A spraying drone needs something to stand on, left and right, 600 pieces a year. Take the floor under its centre as the datum, with x to the side.

Two sockets, bored 25.1 mm, hold each side. Their axes pass x 148, y ±114 at 605 mm up, and lean down and outward by 27.5° in a plan direction of 45°. An M5 bolt crosses each bore level, 18 mm further up along it. The sockets are separate blocks with level undersides at 605 mm up: each is pushed onto its leg and bonded there with epoxy, and only then screwed to the frame. At 280 mm up, a 20 mm aluminium tube that carries the tank is welded across from leg to leg. Its ends are closed by the joint.

Full, the drone puts 164 N on each leg, and three times that in a hard landing. The floor contact should reach at least 275 mm out and 225 mm fore and aft. Expect mud, fertiliser and washing.

Two legs and a ground rail can be one bent tube, with no feet or joints to weld near the floor. I use 25 x 2 mm 6061, which welds to the tank's tube and can be brought back to T6 afterwards, then powder coated. The top 43 mm of each leg is masked: the coat is some 0.07 mm thick, the bore leaves only 0.05 mm a side, and the epoxy needs bare metal. On the axis the socket covers 36 mm, but its level underside crosses the leg aslant and reaches 12.5 x tan 27.5° = 6.5 mm further down the outer side. What stays bare below the socket is painted after bonding.

The leg reaches 308 mm outward between socket and floor. 164 N on that lever is 51 N m, or 66 MPa in this section. A hard landing makes it 197 MPa, against 240 at yield. At the weld the lever is 139 mm, which makes 89 MPa. As-welded 6061 yields at little more, so the frame is heat-treated.

All three bends have a 55 mm radius, so one set of tooling makes them. After the corner bends the rail meets the floor 323 mm out and 255 mm fore and aft. At its middle it runs in to x 188.

Each leg ends 36 mm up its socket, with a chamfer to enter the bore and a 5.5 mm cross hole for the bolt. A 3 mm hole under each end of the tank's tube lets that tube breathe during welding and heat treatment.

The model, in build123d:

```python
"""Skid."""

import math
from build123d import *

def sin(degrees): return math.sin(math.radians(degrees))


def cos(degrees): return math.cos(math.radians(degrees))


def tan(degrees): return math.tan(math.radians(degrees))


SIDES = (1, -1)
ON_FLOOR = (Align.CENTER, Align.CENTER, Align.MIN)
CLEAR = {3: 3.4, 4: 4.5, 5: 5.5, 6: 6.6}  # ISO 273 clearance holes
LEAD_IN = 0.5
ARM_Z = 630
SEAT_H = 25
SKID_D, SKID_WALL, BEND_R = 25, 2, 55
LEG_TOP, LEG_LEAN, LEG_WAY = (148, 114, ARM_Z - SEAT_H), 27.5, 45
LEG_DEPTH, LEG_PIN = 36, 18  # along the leg, up from LEG_TOP: its end and its cross bolt
SKID_WAIST = 180
LEG_BOLT_D = 5
BAR_D = 20
BAR_VENT_D = 3  # under each end of the bar, which breathes into the leg while it is welded and heat-treated
TANK_EDGE = 10
TANK_BELT = [(300, 212, -210, 216, 66, 40), (330, 211, -209, 215, 66, 40), (412, 175, -192, 208, 48, 8)]
LEDGE_Z = TANK_BELT[0][0] - TANK_EDGE
BAR_Z = LEDGE_Z - BAR_D / 2  # the tank's ledges lie on the bars from end to end


def aim(at, way, across=None):
    """A place whose z axis points the given way."""
    return Plane(at, across, way).location if across else Plane(at, z_dir=way).location


ENDS = (0, 180)
LEGS = [Rot(0, 0, a) * Pos(LEG_TOP[0], s * LEG_TOP[1], LEG_TOP[2]) * Rot(0, 0, s * LEG_WAY) for a in ENDS for s in SIDES]
ALONG_LEG = Rot(0, -LEG_LEAN, 0)


def leg_point(z, side):
    """Where a right leg's axis passes the height z."""
    out = (LEG_TOP[2] - z) * tan(LEG_LEAN)
    return Vector(LEG_TOP[0] + out * cos(LEG_WAY), side * (LEG_TOP[1] + out * sin(LEG_WAY)), z)


LEG_END_Z = LEG_TOP[2] + LEG_DEPTH * cos(LEG_LEAN)
SKID_PATH = [leg_point(LEG_END_Z, -1), leg_point(SKID_D / 2, -1), Vector(SKID_WAIST, 0, SKID_D / 2), leg_point(SKID_D / 2, 1), leg_point(LEG_END_Z, 1)]
LEG_PINS = [leg * ALONG_LEG * aim((0, 0, LEG_PIN), (0, s, 0)) for leg, s in zip(LEGS, SIDES * 2)]
BAR_VENTS = [leg * ALONG_LEG * aim((0, 0, (BAR_Z - LEG_TOP[2]) / cos(LEG_LEAN) + SKID_D / 2 * tan(LEG_LEAN)), (-1, 0, 0)) for leg in LEGS[:2]]


def bent_tube(corners, d):
    with BuildPart() as tube:
        with BuildLine() as path:
            FilletPolyline(*corners, radius=BEND_R)
        with BuildSketch(Plane(corners[0], z_dir=corners[1] - corners[0])):
            Circle(d / 2)
            Circle(d / 2 - SKID_WALL, mode=Mode.SUBTRACT)
        sweep(path=path.line)
    return tube.part


with BuildPart() as skid:
    add(bent_tube(SKID_PATH, SKID_D))
    chamfer([end.outer_wire().edge() for end in skid.faces().filter_by(GeomType.PLANE)], LEAD_IN)
    with Locations(*LEG_PINS[:2]):
        Cylinder(CLEAR[LEG_BOLT_D] / 2, 2 * SKID_D, mode=Mode.SUBTRACT)
    with Locations(*BAR_VENTS):
        Cylinder(BAR_VENT_D / 2, SKID_D, align=ON_FLOOR, mode=Mode.SUBTRACT)

result = skid.part
```
